Side cover for one quarter of a parking robot's flank. Sizes in mm: y backward from the robot's middle, z from the floor, x to the right of its centre line.
- Skin plane x = 800. The next covers begin at y = -1 and y = 1,566; the top hatch ends at x = 744.
- Frame beam: top at z = 275, with M5 threads at x = 757, y = 60, 540, 1,020 and 1,500. Spacers with M5 threads end at x = 798, at (y, z) = (400, 95) and (1,400, 95). The threads are cut in a welded frame.
- Stop button for a 22.3 hole: (235, 177).
- Lamps behind 140 x 36 lenses: (1,280, 187) and (1,030, 115).
- A hand key for the lift enters at (805, 165), through a hole that a 45 mm grommet closes.
- Keep 20 above the floor.
- 40 a year.

With 40 a year, sheet that is laser-cut and folded needs no tool of its own. I use 2 mm DC01, folded twice to a channel. The top flange lies on the beam and takes four screws from above. The lower flange, 70 mm wide, stiffens the long free edge and ends 30 mm above the floor.

The cover is 1,563 mm long, which leaves 2 mm seams at both ends. Its screw holes are 6.6 mm for M5, because threads in a welded frame are never quite in place.

Each lamp window is a slot of 120 x 18 mm. The 140 x 36 lens overlaps it by 9 to 10 mm all round, which is room for glue. The button's hole is 22.3 mm and the key's 45 mm, as their fittings ask. All openings are cut flat, before folding. Powder coating follows.

The model, in FreeCAD:

```python
"""Crank side cover. Y points forward here, so the brief's y is -Y; x and z are as in the brief."""

import math

import FreeCAD as App
import Part
from FreeCAD import Vector

WIDTH = 1600
SKIRT_Z = 30
FRAME_TOP = 275
COVER_T = 2
SEAM = 2
BUTTON_Y, BUTTON_Z, BUTTON_HOLE = 235, 177, 22.3
GREEN_LAMP, BLUE_LAMP, LAMP_WINDOW = (1280, 187), (1030, 115), (120, 18)  # (y, z)
MODULE_Y = 1300
LIFT_Y = 850
BEAM = (60, 200, 5, 8)
BEAM_X = 745
MODULE_BAY, LIFT_BAY = 470, 310
CROSS_YS = (LIFT_Y - (LIFT_BAY + BEAM[0]) / 2, MODULE_Y - (MODULE_BAY + BEAM[0]) / 2, MODULE_Y + (MODULE_BAY + BEAM[0]) / 2)
ROW = 12  # each row of cover screws lies this far from a tube's middle
COVER_SCREW_YS = (60, 540, 1020, 1500)
JACK_Z = 120
SPACER_YS = (400, 1400)
SPACER_Z = 95
COVER_TOP = FRAME_TOP + COVER_T
COVER_HOLE = 6.6
COVER_BEND_R, COVER_LIP_X, COVER_TOP_X = 2, 730, BEAM_X + SEAM / 2
COVER_END = CROSS_YS[2] - SEAM / 2
GROMMET_HOLE = 45
WORM_Y = -45
WORM_Z = 45
SHAFT_Z = JACK_Z + WORM_Z
CRANK_AT = (LIFT_Y + WORM_Y, SHAFT_Z)  # (y, z) on the +X side: a hexagon key on a long extension lowers each deck by hand, 1 a turn
OVER = 1  # cutters reach this far past both sides of the sheet


def hole(point, inward, d):
    """Cutter through the sheet from a point on its outer face."""
    return Part.makeCylinder(d / 2, COVER_T + 2 * OVER, point - inward * OVER, inward)


def slot(point, length, height):
    """Cutter for a window along y in the side, from a point on its outer face."""
    r = height / 2
    h = length / 2 - r
    c = point + Vector(OVER, 0, 0)
    a, b = c + Vector(0, -h, -r), c + Vector(0, h, -r)
    e, f = c + Vector(0, h, r), c + Vector(0, -h, r)
    wire = Part.Wire([
        Part.makeLine(a, b),
        Part.Arc(b, c + Vector(0, h + r, 0), e).toShape(),
        Part.makeLine(e, f),
        Part.Arc(f, c + Vector(0, -h - r, 0), a).toShape(),
    ])
    return Part.Face(wire).extrude(Vector(-COVER_T - 2 * OVER, 0, 0))


def folded_section(corners, thickness, radius, y):
    """Sheet through the given four outside corners (x, z), folded up and then back."""
    (lip_x, bottom), (side, _), (_, top), (top_x, _) = corners
    outer = radius + thickness
    cx, low, high = side - outer, bottom + outer, top - outer

    def p(px, pz):
        return Vector(px, y, pz)

    def bend(start, cz, r, up, end):
        k = r * math.sqrt(0.5)
        return Part.Arc(start, p(cx + k, cz + up * k), end).toShape()

    return Part.Face(Part.Wire([
        Part.makeLine(p(lip_x, bottom), p(cx, bottom)),
        bend(p(cx, bottom), low, outer, -1, p(side, low)),
        Part.makeLine(p(side, low), p(side, high)),
        bend(p(side, high), high, outer, 1, p(cx, top)),
        Part.makeLine(p(cx, top), p(top_x, top)),
        Part.makeLine(p(top_x, top), p(top_x, top - thickness)),
        Part.makeLine(p(top_x, top - thickness), p(cx, top - thickness)),
        bend(p(cx, top - thickness), high, radius, 1, p(side - thickness, high)),
        Part.makeLine(p(side - thickness, high), p(side - thickness, low)),
        bend(p(side - thickness, low), low, radius, -1, p(cx, bottom + thickness)),
        Part.makeLine(p(cx, bottom + thickness), p(lip_x, bottom + thickness)),
        Part.makeLine(p(lip_x, bottom + thickness), p(lip_x, bottom)),
    ]))


SIDE_HOLES = [(BUTTON_Y, BUTTON_Z, BUTTON_HOLE)] + [(y, SPACER_Z, COVER_HOLE) for y in SPACER_YS]  # (y, z, diameter)
CRANK_HOLES = [(*CRANK_AT, GROMMET_HOLE)]
way = -1
lamps = [GREEN_LAMP, BLUE_LAMP]

x = WIDTH / 2
section = folded_section([(COVER_LIP_X, SKIRT_Z), (x, SKIRT_Z), (x, COVER_TOP), (COVER_TOP_X, COVER_TOP)], COVER_T, COVER_BEND_R, way * SEAM / 2)
cover = section.extrude(Vector(0, way * (COVER_END - SEAM / 2), 0))

cutters = [hole(Vector(BEAM_X + ROW, way * y, COVER_TOP), Vector(0, 0, -1), COVER_HOLE) for y in COVER_SCREW_YS]
cutters += [hole(Vector(x, way * y, z), Vector(-1, 0, 0), d) for y, z, d in SIDE_HOLES + CRANK_HOLES]
cutters += [slot(Vector(x, way * y, z), *LAMP_WINDOW) for y, z in lamps]

result = cover.cut(cutters)
Part.show(result)
```
